A window cleaning robot stands on two turning discs. This ring is the outer part of a disc: it stretches a cloth over the glass, and the user can take it off without tools.

Frame: the disc's axis, and z above the glass, mm.
- The cloth's elastic hem fits a rim 144 across and 5 high.
- The hub inside has a rim of radius 51.9, from z = 7.6 to 13.6. At every 60° it has two lugs, 1.4 wide, 4.35 to each side of the ray, reaching a radius of 53.4.
- The body's underside passes at z = 17, and the other disc's axis is 150 away.
- Suction presses the disc on the glass with up to 62 N. The drive gives up to 2 N m, both ways.
- Air is drawn through the middle, inside a radius of 47.
- It is always wet in use.

Two go into each robot: 200,000 a year.

Removal by hand means snaps, and the torque should stay off them. So the hub's lugs drive the ring through slots beside the snaps. Six lugs push at a time: 2 N m / 0.053 m / 6 = 6 N each.

The six snap arms are 1.1 mm thick and bend over 7 mm. Their hooks overlap the hub's rim by 0.4 mm, a strain of 1.5 × 1.1 × 0.4 / 7² = 1.35%, which ABS takes repeatedly. The catches slope at 45°, so a firm pull at the rim peels the ring off. Arms and the windows below them narrow upward by 3.5° a side, so the mould needs no slides.

Underneath, 24 ribs keep the cloth flat. The ledge at z = 7.6 carries the hub and passes the suction load on. Sixty teeth, 0.5 mm high, hold the hem, and still leave 5 mm to the other disc.

The part in build123d (millimetres):

```python
"""Mop ring."""

from functools import cache
from math import radians, tan
from build123d import *

DRAFT, SHUT_OFF = 0.7, 3.5  # the lean of a moulded wall, and of one along which the mould's halves shut on each other
ROOT_R = 0.8  # in the corners where loaded walls meet
DISC_R = 72
RIM_H, RIM_TEETH, TOOTH_H = 5, 60, 0.5
RING_RIBS = 24
SNAPS = 6
RING_BORE_R, LEDGE_Z = 47, 7.6
HUB_R = 51.9
HUB_TOP_Z = 13.6
SNAP_W, SNAP_T, SNAP_BARB, SNAP_ROOT_Z, SNAP_TOP_Z, SNAP_SLOT = 6, 1.1, 0.4, 7, 15.8, 2.2
ON_FLOOR = (Align.CENTER, Align.CENTER, Align.MIN)


def turned(*corners):
    """A solid of revolution about z through (radius, z) corners; a third size rounds a corner."""
    section = Face(Wire.make_polygon([(r, 0, z) for r, z, *_ in corners]))
    for r, z, rounding in (corner for corner in corners if len(corner) == 3):
        section = section.fillet_2d(rounding, [section.vertices().sort_by_distance((r, 0, z))[0]])
    return Solid.revolve(section, 360, Axis.Z)


def rise(outline, root, tip, draft=DRAFT):
    """An outline at height root, drafted toward tip."""
    face = outline.faces()[0]
    solid = Solid.extrude_taper(face if face.normal_at().Z > 0 else -face, (0, 0, abs(tip - root)), draft)
    return Pos(0, 0, root) * (solid if tip > root else solid.mirror(Plane.XY))


def fin(corners, root, t, draft=DRAFT):
    """A radial rib along x through (radius, z) corners, t thick at height root and drafted away from it."""
    side = Solid.extrude(Face(Wire.make_polygon([(r, -t, z) for r, z in corners])), (0, 2 * t, 0))
    heights = sorted({root, min(z for _, z in corners), max(z for _, z in corners)})
    flank = [(t / 2 - tan(radians(draft)) * abs(z - root), z) for z in heights]
    flank = [(flank[0][0], heights[0] - 0.5), *flank, (flank[-1][0], heights[-1] + 0.5)]
    return side & Solid.extrude(Face(Wire.make_polygon([(0, y, z) for y, z in flank] + [(0, -y, z) for y, z in flank[::-1]])), (100, 0, 0))


SNAP_R, HOOK_Z = HUB_R + 0.3, HUB_TOP_Z + SNAP_BARB
SNAP_FOOT_Z, SNAP_WINDOW = 4, (7, SNAP_W + 0.9)  # where a snap's window starts, and its size there; window and arm narrow upward as one


def snap_window(outer, top):
    return Pos(outer - SNAP_WINDOW[0] / 2, 0) * rise(Face.make_rect(*SNAP_WINDOW), SNAP_FOOT_Z, top, SHUT_OFF)


@cache
def under_rib(start):
    return fin([(start, 6.3), (start, 1.6), (start + 1, 0.5), (68.9, 0.5), (68.9, 3.3), (54, 6.2)], 6.3, 1.4)


collar_top = HUB_TOP_Z + 0.2
with BuildPart() as ring:
    add(turned((RING_BORE_R, 6), (SNAP_R + 1, 5.6), (68.3, 2.8, ROOT_R), (68.5, 0.3), (69.5, 0.3), (69.6, 1.5, ROOT_R / 2), (70.7, 1.5, ROOT_R / 2), (70.8, 0), (DISC_R, 0),
               (DISC_R - 0.1, RIM_H), (70.5, RIM_H), (70.2, 4.1, ROOT_R), (SNAP_R + 1.7, 7.1, ROOT_R), (SNAP_R + 1.6, collar_top), (SNAP_R + 0.1, collar_top),
               (SNAP_R, LEDGE_Z, ROOT_R / 2), (RING_BORE_R, LEDGE_Z)))
    # Ribs that keep the mop flat, low ribs on the back, and teeth for the mop's hem
    for k in range(RING_RIBS):
        start = SNAP_R + 1.6 if k % (RING_RIBS // SNAPS) == 0 else RING_BORE_R + 0.3
        add(Rot(0, 0, k * 360 / RING_RIBS) * under_rib(start))
    with PolarLocations(0, RING_RIBS, 180 / RING_RIBS):
        add(fin([(54.6, 6.4), (68, 4), (67.6, 4.8), (66, 5.7), (55, 7.7)], 4, 1.2))
    with PolarLocations(0, RIM_TEETH):
        add(Solid.extrude(Face(Wire.make_polygon([(DISC_R - 0.4, -0.9, 0), (DISC_R + TOOTH_H, -0.2, 0), (DISC_R + TOOTH_H, 0.2, 0), (DISC_R - 0.4, 0.9, 0)])), (-0.1, 0, RIM_H - 0.3)))
    # Six snaps, each free between two stepped slots and over its window. Their catches slope at 45 degrees, so that the ring peels off with about 25 N at its rim
    with PolarLocations(0, SNAPS):
        with Locations((SNAP_R + 1, 0, SNAP_ROOT_Z)):
            Box(4, SNAP_W + 2 * SNAP_SLOT, 10, align=ON_FLOOR, mode=Mode.SUBTRACT)
        with Locations((SNAP_R + 1, 0, collar_top - 2.5)):
            Box(4, SNAP_W + 2 * SNAP_SLOT + 2.4, 10, align=ON_FLOOR, mode=Mode.SUBTRACT)
        add(snap_window(SNAP_R + 0.3, LEDGE_Z + 1), mode=Mode.SUBTRACT)
        tip, back = HUB_R - SNAP_BARB, SNAP_R + 0.1 + SNAP_T
        hook = [(SNAP_R + 0.2, SNAP_TOP_Z), (tip, HOOK_Z + 0.3), (tip, HOOK_Z), (SNAP_R, HOOK_Z - SNAP_R + tip)]
        add(fin([(SNAP_R + 0.1, 6.4), (back, 6.4), (back - 0.2, SNAP_TOP_Z), *hook], SNAP_FOOT_Z, SNAP_WINDOW[1], SHUT_OFF))

result = ring.part
```
